Bottom cover of a toy drone. It clamps the main board against the nylon frame and lets the sensors look down. Datum: centre of the drone on the board's underside; nose toward -y.

- Board: 1 mm thick, 26 mm wide, y -34.3 to 24.1. Frame bosses with 1.0 mm holes stand above it at (±11.4, -23.6) and (±11.4, 21.4).
- Frame dowels, 1.4 mm, project 1.6 mm at (6.4, 22.4) and (11.4, -17.6). The frame swells in damp air.
- Sonar at (0, -10): 10 mm across, 7.2 deep, must stand out.
- Camera at (0, -0.4), 4.6 deep.
- Barometer at (0, -20.3) under foam 6 x 6 x 4; needs outside air.
- Power switch at (-8.2, 7.2): plunger 1.9 down, 0.25 travel, 3 N, worked from outside.
- Micro-USB socket, 7.5 x 2.45, at the tail, x = -5.
- Motor leads come in from both sides through channels in the frame, x ±14.4 to ±20.6, y 3.2 to 9.8. The channels are open below, 1.6 down, and the cover closes them.
- A leg of the frame stands on top of the board at (0, -33) and needs a post beneath.
- The drone's face stands on the cover's front rim; the scar of its gate, at x = 13.4, needs room.
- Floor 18.2 below; falls from 2 m.
- 300,000 a year.

The cover takes knocks and must hold its shape round the sensors, so it is injection moulded in PC-ABS with a 0.9 mm wall.

Its bottom is a barrel of 34 mm radius, 5.8 mm below the board at its lowest. The sonar therefore stands 1.4 mm out. Four 1.2 x 5 mm screws bear 1.8 mm below the board, pass through cover and board, and hold 2.2 mm deep in the frame. One dowel enters a round hole and the other a slot, which allows for the frame's swelling. The front screws need slots too: from dry to ordinary room air nylon grows by about 0.7%, which is 0.32 mm over the 46 mm from the round hole, and a 1.2 mm screw has only 0.2 mm to each side in a round 1.6 mm hole. Their holes are therefore 2.2 mm long in y, which gives 0.5 mm each way, and their counterbores are 3.4 mm across, so that the 2.3 mm heads can follow. The board's designer is asked for the same two slots, 1.6 x 2.2 mm, at (±11.4, -23.6).

The power button is part of the cover: a tongue 3.6 mm wide, freed by a 0.85 mm slit, with its root 9.3 mm from the button's centre. A pin inside ends 0.2 mm short of the plunger, and a pip outside guides the finger.

A 1 mm vent leads to the barometer, and a ring round it squeezes the foam by 1.2 mm. The USB notch is open to the rim, so the cover goes straight on and a two-plate mould is enough.

The part in build123d (millimetres):

```python
"""Belly cover. Here z = 0 is the floor, 18.2 below the board's underside."""

import functools
import math
from build123d import *

DRAFT = 0.7
RIM = 18.2  # where frame, face, main board and belly cover meet
CAGE_X = 14.4
CAGE_FRONT = -26.4
TAIL = 25.3
BAY_X = 13.25
WALL = 1.0
STOP_X = 9
DOWELS, DOWEL_D, DOWEL_L, DOWEL_PLAY = [(6.4, 22.4), (11.4, -17.6)], 1.4, 2.6, 0.1  # they locate main board and belly cover
DOWEL_SEAT, DOWEL_SLOT = 2.9, 0.8  # the second one stands in slots, as the frame swells in damp air
PILLAR_BOTTOM = 16.6
DUCT = [(CAGE_X, 3.2), (20.6, 5.0), (20.6, 9.1), (CAGE_X, 9.8)]  # for the motor leads
PRONG_LEG = (0, -33)
PRONG_LEG_D = 2.2
CLEARANCE = 1.6
COUNTERBORE = 3.0
BELLY_SCREWS, BELLY_SCREW_Z = [(11.4, -23.6), (11.4, 21.4)], 16.4
SCREW_SLOT, SLOT_COUNTERBORE = 2.2, 3.4  # for the front screws, which the swelling frame carries 0.32 along y
LEAD_IN = 0.3
NOSE_BACK = -24
FACE_GATE = 13.4  # x of the gate on the lower edge of the face; the belly cover is relieved under its scar
MAIN_BOARD_T = 1.0
BELLY_T, BELLY_Z, BELLY_R = 0.9, 12.4, 34
BELLY = [(RIM, -36.4, 12.3, -30.8, 14.3), (16.8, -35.2, 11.8, -29.6, 14.2), (11.5, -31.8, 1.5, -31.4, 8.6)]  # height, y of the tip, the corner's x and y, half width from NOSE_BACK to the tail
CHIN = [(-19, BELLY_Z), (-37, 15.1)]  # the bottom rises to the nose, y and z
EAR = [(12, 1.5), (20.2, 3.9), (19.7, 7.2), (20.4, 10), (12, 11)]
SONAR_Y = -10
SONAR_D = 10
FOAM_H = 4
FOAM_SQUEEZE = 1.2
WELL_D = 5.2
CAMERA_Y = -0.4
CAMERA_HOLE = 4.4
VENTS, VENT_D = [(0, -20.3), (0, 9.5)], 1.0
BUTTON, BUTTON_W, BUTTON_ROOT, BUTTON_SLIT, BUTTON_GAP = (-8.2, 7.2), 3.6, -17.5, 0.85, 0.2
PIP_D, PIP_Z = 2.4, 12.7  # proud of the tongue, but above the belly's crown
USB_X = -5
USB_W = 7.5
USB_H = 2.45
USB_ROOM = 0.55
SWITCH_H = 1.9


def figure(points, plane=Plane.XY):
    """A polygon on a plane; a third number rounds that corner."""
    with BuildSketch(plane) as sketch:
        Polygon(*[p[:2] for p in points], align=None)
        for x, y, *radius in points:
            if radius:
                fillet(sketch.vertices().sort_by_distance((x, y, 0))[0], radius[0])
    return sketch.sketch


def slab(points, plane, amount, **options):
    with BuildPart() as block:
        extrude(figure(points, plane), amount, dir=plane.z_dir, **options)
    return block.part


def block(x, y, z):
    """A box between two values on each axis."""
    return Solid.make_box(x[1] - x[0], y[1] - y[0], z[1] - z[0], Plane((x[0], y[0], z[0])))


def pin(x, y, z0, z1, d, draft=0.0):
    """A round boss or core that is d across at z0 and narrows toward z1."""
    plane, length = Plane((x, y, z0), z_dir=(0, 0, z1 - z0)), abs(z1 - z0)
    if not draft:
        return Solid.make_cylinder(d / 2, length, plane)
    return Solid.make_cone(d / 2, d / 2 - length * math.tan(math.radians(draft)), length, plane)


def spigot(x, y, z0, z1, d, draft=0.0):
    """A pin whose end at z1 has a lead-in."""
    neck = z1 - math.copysign(LEAD_IN, z1 - z0)
    return pin(x, y, z0, neck, d, draft) + pin(x, y, neck, z1, d - 2 * abs(neck - z0) * math.tan(math.radians(draft)), 45)


def level(z):
    return Plane.XY.offset(z)


def both_sides(points):
    """The points of the +X half, then their mirror images in reverse."""
    return [*points, *[(-p[0], *p[1:]) for p in reversed(points) if p[0]]]


def left_and_right(points):
    return [(way * p[0], *p[1:]) for p in points for way in (1, -1)]


def bow(row, inset=0.0, tail=None):
    """A level section of the belly: an arc between two corners, and sides that run back."""
    z, tip, x, y, half = row
    corner, side = (x - inset, y + 0.4 * inset), (half - inset, NOSE_BACK)
    back = [side, (side[0], tail - inset)] if tail else [side]
    with BuildSketch(level(z)) as section:
        with BuildLine():
            ThreePointArc((-corner[0], corner[1]), (0, tip + inset), corner)
            Polyline(*both_sides([corner, *back]))
        make_face()
    return section.sketch


def dowel_seat(at, z0, z1, draft, slot=0.0):
    """A boss round a dowel, tied to the nearest wall."""
    x, y = at
    plan = Plane((x, y, z0), x_dir=(0, 1, 0) if abs(x) < STOP_X else (1, 0, 0), z_dir=(0, 0, z1 - z0))
    reach = TAIL - WALL / 2 - y if abs(x) < STOP_X else BAY_X + WALL / 2 - x
    return pin(x, y, z0, z1, DOWEL_SEAT + slot, draft) + slab([(0, -WALL / 2), (reach, -WALL / 2), (reach, WALL / 2), (0, WALL / 2)], plan, abs(z1 - z0))


def dowel_holes(z, depth, grow=0.0):
    """A round hole and a slot; with grow, only their lead-ins."""
    d = DOWEL_D + DOWEL_PLAY + 2 * grow
    with BuildPart() as holes:
        with BuildSketch(level(z)):
            with Locations(DOWELS[0]):
                Circle(d / 2)
            with Locations(DOWELS[1]):
                SlotOverall(d + DOWEL_SLOT, d, 90)
        extrude(amount=depth, taper=45 if grow else 0)
    return holes.part


def screw_holes():
    """Slots at the front, and round holes at the tail, near the round dowel hole."""
    with BuildPart() as holes:
        with BuildSketch(level(10)):
            with Locations(*left_and_right(BELLY_SCREWS[:1])):
                SlotOverall(SCREW_SLOT, CLEARANCE, 90)
            with Locations(*left_and_right(BELLY_SCREWS[1:])):
                Circle(CLEARANCE / 2)
        extrude(amount=RIM + 1 - 10)
    return holes.part


@functools.cache
def belly_body(inset):
    """Below the rim: faceted sides and chin over a barrel-shaped bottom."""
    rows = [(BELLY[0][0] + bool(inset), *BELLY[0][1:]), (BELLY[1][0] + 0.45 * inset, *BELLY[1][1:]), (BELLY[2][0] + 0.45 * inset, *BELLY[2][1:])]
    with BuildPart() as body:
        loft([bow(row, inset, TAIL - (RIM - row[0]) * 0.02) for row in rows], ruled=True)
        with Locations((0, 0, BELLY_Z + BELLY_R)):
            Cylinder(BELLY_R - inset, 100, rotation=(90, 0, 0), mode=Mode.INTERSECT)
        (y0, z0), (y1, z1) = CHIN
        split(bisect_by=Plane((0, y0, z0 + inset), x_dir=(1, 0, 0), z_dir=(0, z1 - z0, y0 - y1)), keep=Keep.TOP)
    return body.part


def button_slit():
    x, y = BUTTON
    with BuildSketch(level(10)) as slit:
        for grow, mode in ((BUTTON_SLIT, Mode.ADD), (0, Mode.SUBTRACT)):
            with Locations((x, y)):
                Circle(BUTTON_W / 2 + grow, mode=mode)
                Rectangle(x - BUTTON_ROOT, BUTTON_W + 2 * grow, align=(Align.MAX, Align.CENTER), mode=mode)
    return slit.sketch


def usb_opening():
    """Open to the rim, so that the cover goes on over the wide side of the socket."""
    half = USB_W / 2 + USB_ROOM
    return block((USB_X - half, USB_X + half), (TAIL - 2.5, TAIL + 0.5), (RIM - USB_H - USB_ROOM, RIM + USB_ROOM))


def gate_relief():
    return block((FACE_GATE - 1.5, FACE_GATE + 1.5), (CAGE_FRONT - 1.6, CAGE_FRONT + 0.2), (RIM - 0.5, RIM + 1))


@functools.cache
def make_belly():
    ears = [slab([(way * x, y) for x, y in EAR], level(PILLAR_BOTTOM - BELLY_T), BELLY_T) for way in (1, -1)]
    with BuildPart() as belly:
        add(belly_body(0))
        add(belly_body(BELLY_T), mode=Mode.SUBTRACT)
        add(ears)
        for way in (1, -1):
            add(block(sorted((way * 11, way * 16)), (DUCT[0][1] + 0.5, DUCT[-1][1] + 0.3), (PILLAR_BOTTOM, RIM + 1)), mode=Mode.SUBTRACT)
        for x, y in left_and_right(BELLY_SCREWS):
            add(pin(x, y, RIM, 12, COUNTERBORE + 1.6, -1) & belly_body(0.3))
            add(pin(x, y, BELLY_SCREW_Z, 10, COUNTERBORE if y > 0 else SLOT_COUNTERBORE, -1), mode=Mode.SUBTRACT)
        add(screw_holes(), mode=Mode.SUBTRACT)
        add(pin(0, SONAR_Y, 10, RIM, SONAR_D + 0.6), mode=Mode.SUBTRACT)
        add([pin(0, CAMERA_Y, 10, RIM, CAMERA_HOLE), pin(0, CAMERA_Y, BELLY_Z, BELLY_Z + 0.5, CAMERA_HOLE + 0.8, 45)], mode=Mode.SUBTRACT)
        add([dowel_seat(at, RIM, BELLY_Z, -DRAFT, slot) & belly_body(0.3) for at, slot in zip(DOWELS, (0, DOWEL_SLOT))])
        add([dowel_holes(RIM, MAIN_BOARD_T - DOWEL_L - 0.3), dowel_holes(RIM, -LEAD_IN, LEAD_IN - 0.05)], mode=Mode.SUBTRACT)
        well_top = RIM - FOAM_H + FOAM_SQUEEZE
        add(pin(*VENTS[0], BELLY_Z + 0.8, well_top, WELL_D, 1) - pin(*VENTS[0], BELLY_Z, well_top, WELL_D - 2.4, -1))
        add(pin(*PRONG_LEG, BELLY_Z + 2, RIM, PRONG_LEG_D + 0.2, 1) & belly_body(0.3))
        add(gate_relief(), mode=Mode.SUBTRACT)
        add([pin(*at, 10, RIM, VENT_D) for at in VENTS], mode=Mode.SUBTRACT)
        extrude(button_slit(), 10, mode=Mode.SUBTRACT)
        add(pin(*BUTTON, 13.9, RIM - SWITCH_H - BUTTON_GAP, 1.8, 2))  # presses the power switch
        add(spigot(*BUTTON, 14, PIP_Z, PIP_D, 5))
        add(usb_opening(), mode=Mode.SUBTRACT)
    return belly.part


result = make_belly()
```
